A small roof-shaped sign stands on top of a showroom tool rack. It needs an end piece at each end, to hold it up and close it. Datum: the rack's flat top, and the sign's middle line.

- Sign: 2 mm steel, bent along its ridge to a slope of 32°. Its underside is 17 mm up at 72 mm either side of the middle, and 62 mm up at the ridge, where the inside of the bend has a 2 mm radius.
- Two strips on the rack's top leave 145 mm between them.
- An upright steel rail lies flat behind the end piece. It has two M3 nuts, 55 mm either side of the middle, 10.5 mm up.
- The sign weighs about 0.7 kg, and visitors may lean a hand on it.
- Sign and end pieces come off the rack as one.
- Black; a few pairs a year.

One flat plate can do all three jobs: close the end, carry the roof and take the screws. It is laser-cut from 2 mm DC01, the same steel and thickness as the sign, so the two weld evenly and are coated together afterwards.

Its outline follows the underside of the roof, with the peak rounded to 2 mm so that it sits up into the bend. The slopes then give a long edge to weld along.

The foot is straight and 144 mm wide. It stands on the rack's top between the strips, with 0.5 mm to spare each side, so a leaning hand presses on the rack and not on the screws.

Two 3.4 mm holes, 110 mm apart and 10.5 mm up, meet the nuts in the rail. Four screws free the whole sign.

The part in CadQuery (millimetres):

```python
"""Gable, drawn lying flat: Y is its height above the rack's top, and x = 0 is the sign's middle line."""

import math
import cadquery as cq

CLEAR = {2: 2.4, 2.5: 2.9, 3: 3.4, 4: 4.5, 5: 5.5, 6: 6.6, 8: 9}
SHEET = 2
LID_SCREWS = 110
SIGN_HALF, SIGN_EAVE, SIGN_PITCH, GABLE_SCREW_AT = 72, 17, 32, 8.5

RIDGE = SIGN_EAVE + SIGN_HALF * math.tan(math.radians(SIGN_PITCH))


def make_gable():
    return (
        cq.Workplane("XY")
        .polyline([(-SIGN_HALF, 0), (SIGN_HALF, 0), (SIGN_HALF, SIGN_EAVE), (0, RIDGE), (-SIGN_HALF, SIGN_EAVE)])
        .close()
        .extrude(SHEET)
        .edges("|Z")
        .edges(">Y")
        .fillet(SHEET)
        .faces(">Z")
        .workplane(origin=(0, 0, 0))
        .pushPoints([(side * LID_SCREWS / 2, SHEET + GABLE_SCREW_AT) for side in (-1, 1)])
        .hole(CLEAR[3])
    )


result = make_gable()
```
